The drone lands on two skids that would spread under load. Design the front tie between them.

At each end the tie enters a two-part clamp with a round 28 mm bore, 67 mm deep. The floors of the two bores are 440.5 mm apart at their rims, where a tube would touch them. In a hard landing each front foot carries 390 N. If it also scrubs outward with the same force, the tie is pulled with about 540 N. It will be splashed with farm chemicals and knocked by stubble. Weight counts, as on any aircraft. The yearly need is 1,000.

The clamps set the outside diameter and the length, which leaves the wall and the material. A straight length of 6061-T6 tube, sawn and anodised, needs no tooling and resists the spray.

With a 1.5 mm wall the section is 125 mm2, so 540 N gives only 4.3 MPa. Pull doesn't decide the wall; the tube must also keep its round shape in the clamps and take knocks. A solid bar would weigh nearly five times as much for no use. The tube weighs about 150 g.

It is cut to 439.7 mm, 0.8 mm less than the distance between the floors, so that it can't hold the clamps apart. The ends stay plain, since the clamps grip the outside.

The part in CadQuery (millimetres):

```python
"""Front cross tube."""

import cadquery as cq

SKID_D = 28
SKID_WALL = 1.5
FOOT_D = 46
SKID_RUN = [(255, 485, FOOT_D / 2), (249, 352, FOOT_D / 2), (232, 205, 146), (212, -96, 146), (229, -243, FOOT_D / 2), (226, -437, FOOT_D / 2)]
TEE_SHARE = 0.715
CROSS_TUBE_GAP = 17

foot, arch = SKID_RUN[1], SKID_RUN[2]
tee_x = foot[0] + (arch[0] - foot[0]) * TEE_SHARE

half = tee_x - CROSS_TUBE_GAP
tube = (
    cq.Workplane("YZ")
    .circle(SKID_D / 2)
    .circle(SKID_D / 2 - SKID_WALL)
    .extrude(half, both=True)
)

result = tube
```
